Between a robot vacuum's brush motor and its toothed belt sits one turning piece, which takes the motor's speed down 3.5:1 and drives the belt. Heights are from the outer face of its tray's floor, which is 2 mm thick.

- Axle: a fixed 2 mm steel pin, between faces at 2.8 and 14.8 mm.
- Driver: acetal pinion, 12 teeth, module 0.6, 20°, shift +0.3, 16.2 mm away, from 2.6 to 7.0 mm.
- Belt: 2 mm pitch with round teeth, its back 0.4 mm outside the pitch line, 6 mm wide, from 8 to 14 mm high. It runs to a 24-tooth pulley 36.95 mm away, which must turn at half this piece's speed. The face at 14.8 mm keeps the belt in on that side.
- Torque: 22 mN m steady, 70 mN m at the current limit, at 2,300 rpm.

The tray is closed against hair. One per machine, 50,000 a year.

The ratios and distances call for 42 gear teeth and a 12-tooth pulley. Both are moulded in one piece, so no press fit has to pass 70 mN m on a small bore. PA6 runs well against the acetal pinion, and all the teeth lie in one mould half.

The gear is 3.6 mm wide, from 3 to 6.6 mm, inside the pinion's length. Its web is thinned to 2.2 mm to keep the rim round. At the limit its teeth carry 70/12.6 = 5.6 N.

A 9.6 mm shoulder between gear and pulley is wider than the belt's 8.4 mm and guides its lower edge. The pulley runs from 7.7 to 14.5 mm, past the belt on both sides. The belt pulls with 70/3.82 = 18 N at the limit, shared by about five teeth.

The 2.1 mm bore turns freely on the pin and leaves about 1.8 mm of plastic under the belt's grooves.

CAD program (CadQuery, mm):

```python
"""Roller cluster gear."""

import math
import cadquery as cq

PIN_RUN = 2.1
TRAY_H = 15.6
ROLLER_M, ROLLER_TEETH, PULLEY_TEETH = 0.6, (12, 42), (12, 24)  # 3.5 to 1, then 2 to 1
BELT_PITCH, BELT_W, BELT_Z = 2, 6, 8  # round-tooth belt 2 mm, 110 long


def gear(module, teeth, z0, z1):
    """Involute teeth, 20 degrees, the first on +x. Pinions are shifted out and wheels in."""
    shift, backlash, angle = 0.3 if teeth < 17 else -0.3, 0.07, math.radians(20)
    pitch = module * teeth / 2
    addendum, dedendum = (0.95, 1.3) if teeth < 17 else (1.05, 1.2)
    base, tip, root = pitch * math.cos(angle), pitch + module * (addendum + shift), pitch - module * (dedendum - shift)
    middle = (base + tip) / 2

    def involute(a):
        return math.tan(a) - a

    def half(r):
        return (
            (math.pi / 2 + 2 * shift * math.tan(angle) - backlash) / teeth
            + involute(angle)
            - involute(math.acos(min(base / r, 1)))
        )

    def at(r, side, k):
        a = k * math.tau / teeth + side * half(r)
        return r * math.cos(a), r * math.sin(a)

    outline = cq.Workplane("XY", origin=(0, 0, z0)).moveTo(*at(root, -1, 0))
    for k in range(teeth):
        if k:
            outline = outline.lineTo(*at(root, -1, k))
        outline = (
            outline.lineTo(*at(base, -1, k))
            .threePointArc(at(middle, -1, k), at(tip, -1, k))
            .lineTo(*at(tip, 1, k))
            .threePointArc(at(middle, 1, k), at(base, 1, k))
            .lineTo(*at(root, 1, k))
        )
    return outline.close().extrude(z1 - z0)


def web_pocket(outer_d, hub_d, z0, z1, draft):
    """A ring that narrows from z0 to z1."""
    inset = abs(z1 - z0) * math.tan(math.radians(draft))
    return (
        cq.Workplane("XZ")
        .polyline([
            (hub_d / 2, z0),
            (outer_d / 2, z0),
            (outer_d / 2 - inset, z1),
            (hub_d / 2 + inset, z1),
        ])
        .close()
        .revolve(360, (0, 0, 0), (0, 1, 0))
    )


def gear_wheel(module, teeth, z0, z1, hub_d):
    """A toothed rim on a thinner web."""
    web_d = module * teeth - 6
    return (
        gear(module, teeth, z0, z1)
        .cut(web_pocket(web_d, hub_d, z0, z0 + 0.7, 10))
        .cut(web_pocket(web_d, hub_d, z1, z1 - 0.7, 10))
    )


def pulley(teeth, z0, z1):
    """A pulley for the 2 mm round-tooth belt."""
    r = teeth * BELT_PITCH / math.tau - 0.25
    plane = cq.Workplane("XY", origin=(0, 0, z0))
    grooves = plane.polarArray(r - 0.15, 0, 360, teeth).circle(0.6).extrude(z1 - z0)
    return plane.circle(r).extrude(z1 - z0).cut(grooves)


CLUSTER_Z = 3

hub = cq.Workplane("XY", origin=(0, 0, 6.6)).circle(9.6 / 2).extrude(BELT_Z - 0.3 - 6.6)
bore = cq.Workplane("XY").circle(PIN_RUN / 2).extrude(TRAY_H)

result = (
    gear_wheel(ROLLER_M, ROLLER_TEETH[1], CLUSTER_Z, 6.6, 9.6)
    .union(hub)
    .union(pulley(PULLEY_TEETH[0], BELT_Z - 0.3, BELT_Z + BELT_W + 0.5))
    .cut(bore)
)
```
